When a robot's shoulder runs past its range, a lug on the arm strikes this pin in the turret. The pin is meant to be the part that gives. Measure from the face of its boss.

- The boss is ductile iron, 64 mm across, with a blind seat bored to 26 mm and 44 mm deep.
- The lug meets the pin between 16 and 32 mm out, 168 mm from the shoulder axis.
- A urethane cushion, 30 mm long and 36 mm outside, sits on the pin's outer end. Its bore is made to suit.
- The drive's peak torque presses with 19 kN; gravity can raise that to 26 kN. Neither may bend the pin noticeably.
- In a crash the pin must bend before the iron breaks, and a fitter must be able to draw it from the blind seat.
- Coolant reaches it.
- 3,000 a year, two per robot.

The pin must be strong up to 26 kN and then bend without snapping. Tempered 42CrMo4, with a yield of about 750 MPa, does both. It is turned from bar, a flat is milled along its shank, the shank is ground and the pin is blackened.

The shank is 26 n5, drawn at 26.02 mm, a light press fit. The standing part is thinner, 20 mm. The lug's force acts 24 mm out on average, so 19 kN gives 456 N m and 580 MPa. At 26 kN the stress reaches about 790 MPa: the skin just yields, and any set stays small. The whole section gives way at 20³/6 × 750 = 1,000 N m, or some 42 kN. That is roughly the most that the pin passes on to the boss.

The step between the two diameters is a 5 mm taper inside the seat. There is no sharp shoulder where the bending is greatest.

The stem stands 32 mm, which covers the lug's contact and leaves room for the cushion. An M8 thread in the tip takes a puller, and the fit is light enough for it. At 0.05 mm tight the iron would press on 39 mm of shank with about 145 MPa. With a friction of 0.12 the pin would then hold with some 55 kN, and an M8 screw of class 12.9 breaks at 45 kN. So the shank is 26 n5, and the turret's designer is asked to bore the seat to 26 H6. That is 0.002 to 0.024 mm tight and takes at most 27 kN to draw, where the screw bears 35 kN. The lug presses across the pin and not outward, so the lightest fit keeps it in too.

A full round shank would shut air into the blind seat, which can keep the pin from going home. A flat 0.5 mm deep along the whole shank lets it out. The pin is pressed in with the flat toward the shoulder axis, out of the line in which the lug presses. Before the cushion goes on, the gap round the taper is filled with liquid gasket, which keeps coolant out of the flat.

The part in build123d (millimetres):

```python
"""Stop pin. It stands on its sunk end; the face of the boss is at z = 44."""

import math
from typing import NamedTuple
from build123d import *

UP = (0, 0, 1)
LEFT = (0, 1, 0)
FORE = (1, 0, 0)
LEAD_IN = 0.5
TIGHT = {"Small": 0.03, "Large": 0.04, "tube": 0.09, "stop": 0.02}  # on the seat of a mitre gear, a cable tube or a stop pin (26 n5 in 26 H6)
STOP_D = 26
STOP_PIN = (44, 32)
STEM_D = 20
STEM_RAMP = 5
AIR_FLAT = 0.5  # from the seat's wall to the flat that lets air out of the blind seat
PITCH = {4: 0.7, 5: 0.8, 6: 1, 8: 1.25, 10: 1.5, 12: 1.75, 16: 2}
CIRCLIPS = {10: (9.6, 1, 14), 24: (22.9, 1.2, 29), 25: (23.9, 1.2, 30)}  # DIN 471: groove, thickness, outside
KEYS = {3: (10, 1.8), 4: (8, 2.5), 5: (20, 3), 6: (28, 3.5)}  # DIN 6885 A by width: length, depth in the shaft


class Gear(NamedTuple):
    module: float
    teeth: int
    start: float
    end: float

    @property
    def tip(self):
        return self.module * (self.teeth + 2)


BACKLASH = 0.06


def plane(at, way):
    """The plane through a point that looks along way."""
    return Plane(at, x_dir=LEFT if abs(Vector(way).X) > 0.01 and abs(Vector(way).Y) < 0.01 else FORE, z_dir=way)


def polar(radius, degrees):
    return radius * math.cos(math.radians(degrees)), radius * math.sin(math.radians(degrees))


def outline(points, radius=0):
    """A closed sketch; a third number rounds that corner, radius the others."""
    with BuildSketch(mode=Mode.PRIVATE) as sketch:
        Polygon(*[p[:2] for p in points], align=None)
        for u, v, *own in points:
            if size := own[0] if own else radius:
                fillet(sketch.vertices().sort_by_distance((u, v, 0))[0], size)
    return sketch.sketch.face()


def revolved(profile, on=Plane.XY):
    """A solid turned from (radius, height) points about the plane's normal."""
    return on.location * Solid.revolve(Plane.XZ * outline(profile), 360, Axis.Z)


def slab(on, face, thickness):
    return Solid.extrude(on * face, on.z_dir * thickness)


class Cut(NamedTuple):
    """Like holes or seats. They start at points and go in against way."""
    kind: str  # drill, flat (counterbore), tap, ream, seat (a bored fit), room (milled free)
    way: tuple
    points: list
    d: float
    depth: float
    cored: bool = False  # cast near its size
    pitch: float = 0

    def profile(self):
        r, h = self.d / 2, self.depth
        if self.kind == "tap":
            pitch = self.pitch or PITCH[self.d]
            core, drilled = round(self.d - pitch, 1) / 2, h + 2 * pitch
            return [(0, 0), (r, 0), (r, -h), (core, -h), (core, -drilled), (0, -drilled - core * math.tan(math.radians(20)))]
        if self.kind == "seat":
            return [(0, 0), (r + LEAD_IN, 0), (r, -LEAD_IN), (r, -h), (0, -h)]
        return [(0, 0), (r, 0), (r, -h), (0, -h)]


def machine(cuts):
    """Takes holes, seats and pockets out of the part that is being built."""
    for cut in cuts:
        if cut.kind == "pocket":
            with BuildSketch(mode=Mode.PRIVATE) as sketch:
                if cut.size[1] > 2 * cut.radius:
                    RectangleRounded(*cut.size, cut.radius)
                else:
                    SlotOverall(*cut.size)
            add([slab(Plane(at, x_dir=cut.along, z_dir=cut.way), sketch.sketch.face(), -cut.depth) for at in cut.points], mode=Mode.SUBTRACT, clean=False)
            continue
        tool = revolved(cut.profile())
        add([plane(at, cut.way).location * tool for at in cut.points], mode=Mode.SUBTRACT, clean=False)


class Turned(NamedTuple):
    """A round piece that stands on z = 0. Outside and inside are steps of a diameter and a length."""
    outside: list
    inside: list = []
    cuts: list = []
    gear: Gear = None
    key: int = 0  # width of the keyway in the bore, or in the shaft if key_at is given
    key_at: float = 0
    circlips: tuple = ()  # where each groove starts
    grooves: list = []  # for an O-ring or a bore circlip: the diameter it is cut from, its root, start and width
    key_length: float = 0  # of a keyway that ends inside the bore
    ramp: float = 0  # the length of a cone in place of the first shoulder

    @property
    def length(self):
        return sum(length for _, length in self.outside)

    def diameter_at(self, z):
        return next(d for d, start, end in spans(self.outside) if start <= z <= end)


def spans(steps):
    """Diameter, start and end of each step."""
    z, found = 0, []
    for d, length in steps:
        found.append((d, z, z + length))
        z += length
    return found


def contour(steps, side, ramp=0):
    """The (radius, z) line of the steps, with every open corner broken; side is 1 outside and -1 in a bore."""
    points, beyond = [], -side * math.inf
    sizes = [beyond] + [d for d, _ in steps] + [beyond]
    for (d, start, end), before, after in zip(spans(steps), sizes, sizes[2:]):
        a, b = (min(LEAD_IN, side * (d - other) / 4, (end - start) * 0.3) for other in (before, after))
        points += [(d / 2 - side * a, start), (d / 2, start + a)] if a > 0 else [(d / 2, start)]
        points += [(d / 2, end - b), (d / 2 - side * b, end)] if b > 0 else [(d / 2, end)]
    if ramp:
        (first, shoulder), (second, _) = steps[:2]
        start = shoulder - ramp * (first > second)
        points = [p for p in points if p[1] < start] + [(first / 2, start), (second / 2, start + ramp)] + [p for p in points if p[1] > start + ramp]
    return points


def flank(module, teeth, count=5):
    """Radius and half angle along one flank of an involute tooth, from root to tip."""
    pitch, pressure = module * teeth / 2, math.radians(20)
    base, root, tip = pitch * math.cos(pressure), pitch - 1.25 * module, pitch + module
    involute = lambda radius: math.tan(angle := math.acos(min(base / radius, 1))) - angle
    half = (math.pi / 2 - BACKLASH) * module / (2 * pitch) + involute(pitch)
    start = max(base, root)
    radii = [root] * (root < base) + [start + (tip - start) * k / (count - 1) for k in range(count)]
    return [(r, math.degrees(half - involute(r))) for r in radii]


def toothed(gear):
    """The outline of a spur gear, with a tooth on the x axis."""
    side, edges, step = flank(gear.module, gear.teeth, 3), [], 360 / gear.teeth
    for k in range(gear.teeth):
        rising, falling = ([polar(r, k * step + way * half) for r, half in side] for way in (-1, 1))
        for points in (rising, falling):
            edges += [Edge.make_three_point_arc(*points[-3:])] + ([Edge.make_line(*points[:2])] if len(points) > 3 else [])
        edges += [Edge.make_line(rising[-1], falling[-1]), Edge.make_line(falling[0], polar(side[0][0], (k + 1) * step - side[0][1]))]
    return Face(Wire(edges))


def key_body(width, height):
    """A round-ended key, or its slot, that lies along z and rises from x = 0."""
    with BuildSketch(mode=Mode.PRIVATE) as sketch:
        SlotOverall(KEYS[width][0], width, rotation=90)
    return slab(Plane.YZ, sketch.sketch.face(), height)


def keyway_reach(bore, width):
    return bore / 2 + width - KEYS[width][1] + 0.3


def hub_keyway(bore, width, length):
    return Solid.make_box(keyway_reach(bore, width), width, length, Plane((0, -width / 2, 0)))


def stop_pin(lengths, stem):
    """The shank tapers to the stem inside its seat; the tip has a thread for a puller."""
    return Turned([(STOP_D + TIGHT["stop"], lengths[0]), *stem], cuts=[Cut("tap", UP, [(0, 0, sum(lengths))], 8, 12)], ramp=STEM_RAMP)


PIN = stop_pin(STOP_PIN, [(STEM_D, STOP_PIN[1])])
piece = PIN

with BuildPart() as part:
    with BuildSketch(Plane.XZ):
        Polygon(*contour(piece.outside, 1, piece.ramp), *reversed(contour(piece.inside, -1) or [(0, 0), (0, piece.length)]), align=None)
        for z in piece.circlips:
            groove, thickness, _ = CIRCLIPS[round(piece.diameter_at(z))]
            with Locations((groove / 2, z)):
                Rectangle(2, thickness + 0.1, align=Align.MIN, mode=Mode.SUBTRACT)
        for mouth, root, z, width in piece.grooves:
            with Locations((mouth / 2, z + width / 2)):
                Rectangle(abs(mouth - root), width, mode=Mode.SUBTRACT)
    revolve(axis=Axis.Z)
    if piece.gear:
        extrude(toothed(piece.gear), piece.length, UP, mode=Mode.INTERSECT)
    if piece.key_at:
        add(Pos(round(piece.diameter_at(piece.key_at)) / 2 - KEYS[piece.key][1], 0, piece.key_at) * key_body(piece.key, piece.key), mode=Mode.SUBTRACT)
    elif piece.key:
        add(hub_keyway(piece.inside[0][0], piece.key, piece.key_length or piece.length), mode=Mode.SUBTRACT)
    machine(piece.cuts)
    # the flat runs from the sunk end into the taper
    add(Solid.make_box(STOP_D, STOP_D, STOP_PIN[0], Plane((STOP_D / 2 - AIR_FLAT, -STOP_D / 2, 0))), mode=Mode.SUBTRACT)

result = part.part
```
